At the bottom of a drone's spray tank, a removable cap closes the outlet neck and carries the hose coupling and a level sensor; it stands in pesticide and fertiliser under 0.7 m of liquid, and is undone by hand for cleaning. The neck has a 56 x 2 mm outside thread, is 14 mm long and 40 mm in bore, and seals on a flat gasket 53 mm across and 2 mm thick that is pressed to 1.7 mm. On the cap's axis sits the coupling, with an M14 shank, an 18 mm seal and an 18 mm nut, and 14.5 mm to one side the sensor, with an M6 shank, a 9 mm seal and a 9 mm nut, both nuts on the inside; 2,000 caps are needed a year.

The load is small: 0.7 m of liquid is about 7 kPa, or 9 N over the 40 mm bore. Chemicals and easy handling count for more, so the cap is injection-moulded in polypropylene.

It is about 64 mm across its eight grips, which are there for wet gloves, and 16 mm high. The top is 3 mm thick and flat, so both seals bear evenly. It has two plain holes, 14.25 and 6.2 mm. The nuts clamp the fittings, and no thread in the plastic has to seal. The nuts have only 1 mm between their flats, and their corners would collide, so each is held with a flat toward the other while its fitting is turned from outside. The coupling is tightened first, because its thumb latch sweeps 13.9 mm from the axis and the sensor begins at 10 mm; its nut is held by whichever of the six flats leaves the latch on the side away from the sensor.

A mould that unscrews itself would cost too much at 2,000 a year, so the bore is moulded plain and the thread is cut afterwards. The cut stops 1.3 mm short of the inner face. The smooth ring left there, about 53.1 mm across, keeps the gasket centred when the cap is off.

With the gasket pressed, the rim covers 11.3 mm of the neck and ends 2.7 mm short of the tank.

The part in CadQuery (millimetres):

```python
"""Outlet cap, drawn rim down; on the tank it hangs the other way up."""

import cadquery as cq

DRAFT = 1
OUTLET_D = 56
OUTLET_CAP_D = 64
OUTLET_CAP_H = 16
CAP_TOP = 3
GASKET_SEAT = 1.3
OUTLET_PITCH = 2


def minor(d, pitch):
    return round(d - 1.0825 * pitch, 2)


def cap_moulding(d, height, thread, pitch, grips):
    """Its rim stands on z = 0."""
    bore = minor(thread, pitch) / 2  # the mould has no unscrewing core, so the thread is cut afterwards
    cap = (
        cq.Workplane("XZ")
        .polyline([
            (0, height),
            (d / 2 - 2, height),
            (d / 2 - 1.4, height - 0.6),
            (d / 2 - 1, 0),
            (bore - 0.1, 0),
            (bore - 0.4, height - CAP_TOP),
            (0, height - CAP_TOP),
        ])
        .close()
        .revolve(360, (0, 0), (0, 1))
    )
    ribs = (
        cq.Workplane("XY")
        .polarArray(d / 2 - 1.15, 0, 360, grips)
        .rect(2.7, 4)
        .extrude(height - 1.5, taper=DRAFT)
    )
    return cap.union(ribs)


BARB_D = 14
SWITCH_D = 6
SWITCH_AT = (14.5, 0)

moulding = cap_moulding(OUTLET_CAP_D, OUTLET_CAP_H, OUTLET_D, OUTLET_PITCH, 8)
height = OUTLET_CAP_H
thread = OUTLET_D

result = (
    moulding
    .cut(cq.Workplane("XY").circle(thread / 2).extrude(height - CAP_TOP - GASKET_SEAT))
    .faces(">Z")
    .workplane(origin=(0, 0, height))
    .hole(BARB_D + 0.25)
    .pushPoints([SWITCH_AT])
    .hole(SWITCH_D + 0.2)
)
```
